- Seat for a camera and satellite housing of about 5 kg, on top of a vehicle's arch.
- Datum: the rear cross tube's axis, X forward. At X 0 an upright steel plate, 80 mm long across the vehicle, stands on that tube. At X 105 lies a second tube, 33.7 mm thick. Both tops are at one level and support the seat.
- The rear tube is 48.3 mm thick, and fixing tools come from below, between and behind the tubes.
- The housing's flat floor is 116 mm wide. Four M6 screws hold it and the terminal inside, at X -45 and 60, Y ±35.
- Its cables leave downward at X 55, Y 0, through a grommet whose 25 mm flange hangs 2 mm below the floor.
- Shocks up to 5 g; rain. 200 a year.

Both supports are level, so a flat plate will do, cut by laser from S235 and welded to them. It is 210 x 100 mm. From X -60 to 150 it covers both supports and all four screws, and it stays within the housing's flat floor.

Strength is no problem. Five kilograms at 5 g in the middle of the 105 mm span give 6.4 N m, or about 22 MPa across the holes of a 5 mm plate.

The four 6.6 mm holes fall clear of the tubes, two behind the rear one and two between them, so a key reaches the screws from below. A 28 mm hole at X 55 lets the grommet's flange hang free; without it the housing would rock on the rubber. The corners have 6 mm radii.

The part in build123d (millimetres):

```python
"""Housing base. X and Y run from the brief's datum; Z 0 is the plate's underside, on the tops of its supports."""

from build123d import *

CLEAR = {3: 3.4, 4: 4.5, 6: 6.6, 8: 9, 10: 11, 12: 13.5}
BASE_T = 5
BASE_X = (-60, 150)
BASE_W = 100
TERMINAL_SCREWS = [(x, y) for x in (-45, 60) for y in (-35, 35)]
HOUSING_HOLE = 55
RUBBER_GROMMET_OD = 25  # flange diameter


def outline(points, radius=0):
    with BuildSketch() as shape:
        Polygon(*points, align=None)
        if radius:
            fillet(shape.vertices(), radius)
    return Sketch([f if f.normal_at().Z > 0 else -f for f in shape.faces()])


def plate(shape, t, *holes):
    """A flat piece; holes as (points, diameter)."""
    with BuildPart() as piece:
        with BuildSketch():
            add(shape)
            for points, d in holes:
                with Locations(*points):
                    Circle(d / 2, mode=Mode.SUBTRACT)
        extrude(amount=t)
    return piece.part


def oblong(x0, x1, y0, y1, radius):
    return outline([(x0, y0), (x1, y0), (x1, y1), (x0, y1)], radius)


result = plate(oblong(*BASE_X, -BASE_W / 2, BASE_W / 2, 6), BASE_T, (TERMINAL_SCREWS, CLEAR[6]), ([(HOUSING_HOLE, 0)], RUBBER_GROMMET_OD + 3))
```
